A small gripper is clamped in a machine bracket, and this part does the clamping from behind. Distances are from the bracket's rear face.

- The gripper's M16 x 1.5 thread stands out 6 mm to the rear, its last 1 mm bevelled. Behind it is a plain 14 mm tube, over which the part arrives.
- The bracket hole is 16 mm.
- On the far side the gripper's shoulder bears on the bracket; its nearest edge is 9.5 mm from the axis.
- A knock on the jaws tilts the gripper with 2.8 N m.
- Fitters carry 19 mm open spanners and no larger ones.
- Indoors, in oil mist; 200 a year.

Standard M16 nuts need a 24 mm spanner, so this one is made: a slice of 19 mm hexagon bar in free-cutting steel, faced, drilled, screw-cut and blackened.

It is 6.5 mm thick, which uses all of the thread that stands out and covers its end. To hold 2.8 N m at a shoulder edge 9.5 mm from the axis, it must pull with at least 295 N.

The small hexagon costs bearing area. Between the 16.6 mm thread chamfer and the 18.8 mm face there is a ring 1.1 mm wide, or 61 mm². The 295 N gives 5 MPa there, but a hard-tightened nut will mark a soft bracket. Both faces are chamfered alike at 45°, so it goes on either way round.

CAD program (CadQuery, mm):

```python
"""Mounting nut."""

from math import radians, sqrt, tan
import cadquery as cq

EDGE = 0.3  # broken edges and lead-ins
NUT_AF, NUT_FACE_D = 19, 18.8
MOUNT_NUT_T = 6.5
MOUNT_NUT_CHAMFER = 45
MOUNT_D = 16

thickness = MOUNT_NUT_T
thread_d = MOUNT_D
chamfer_angle = MOUNT_NUT_CHAMFER

face, corner, hole = NUT_FACE_D / 2, NUT_AF / sqrt(3) + EDGE, thread_d / 2
drop = (corner - face) * tan(radians(chamfer_angle))

profile = (
    cq.Workplane("XY")
    .polyline([
        (0, hole + EDGE), (EDGE, hole), (thickness - EDGE, hole), (thickness, hole + EDGE),
        (thickness, face), (thickness - drop, corner), (drop, corner), (0, face),
    ])
    .close()
    .revolve(360, (0, 0, 0), (1, 0, 0))
)
nut = (
    cq.Workplane("YZ")
    .polygon(6, 2 * NUT_AF / sqrt(3))
    .extrude(thickness)
    .intersect(profile)
)

result = nut
```
